- Holds one end of the pin on which a contactor's magnet core floats, so that blows and hum do not reach the housing. One sits on each side of the core.
- Datum: the pin's axis. The pin is 3 mm thick and stands out 6 from the core's side.
- The housing's floor is 6 below the axis. The coil's bobbin presses down from 4.5 above it.
- Two ribs, 10 apart, stand on either side of the buffer. A third closes the pocket 6.8 from the core's side.
- The core itself rests on a separate pad and must stay on it.
- An armature set of about 165 g strikes the core at 0.4 m/s, some 13 mJ.
- Warm coil alongside, air up to 60 C.
- 8,000 a year.

A small block of rubber with a hole does the whole job. I choose EPDM, which stands the coil's warmth, and cut hole and outline in one stroke of a steel-rule die from 6 mm sheet.

The thickness equals the length of pin that stands out, so the pin is carried to its end. The width of 10 fills the space between the ribs, and the buffer cannot turn.

The height is 11.5 in a space of 10.5. The bobbin therefore squeezes it by 1 mm and takes the rattle out.

The hole is not in the middle. Below its centre are 6 mm, exactly the pin's height over the floor, so the unloaded buffer does not lift the core off its pad. The 5.5 above the centre take up the squeeze. The hole is 3.0, with no play on the pin.

CAD program (OpenSCAD, mm):

```openscad
// Core buffer. Drawn about its pin, with y toward the bobbin.

$fn = 96;

K_WALL = 2;
CORE_BACK = 8;
CORE_FLOAT = 0.5;
PAD_T = 2;
CORE_PIN = [3, 32];  // diameter, length
BUFFER_T = 6;
BUFFER_W = 10;
BUFFER_SQUEEZE = 1;
CORE_Z = K_WALL + PAD_T;
BOBBIN_Z = CORE_Z + CORE_BACK + CORE_FLOAT;

CORE_PIN_Z = CORE_Z + CORE_BACK / 2;

under = CORE_PIN_Z - K_WALL;
over = BOBBIN_Z + BUFFER_SQUEEZE - CORE_PIN_Z;

// Rectangle with rounded corners, centred on the origin.
module pad(wide, long, r) {
    offset(r = r)
        square([wide - 2 * r, long - 2 * r], center = true);
}

module buffer() {
    linear_extrude(BUFFER_T)
        difference() {
            translate([0, (over - under) / 2])
                pad(BUFFER_W, under + over, r = 1);
            circle(d = CORE_PIN[0]);
        }
}

buffer();
```
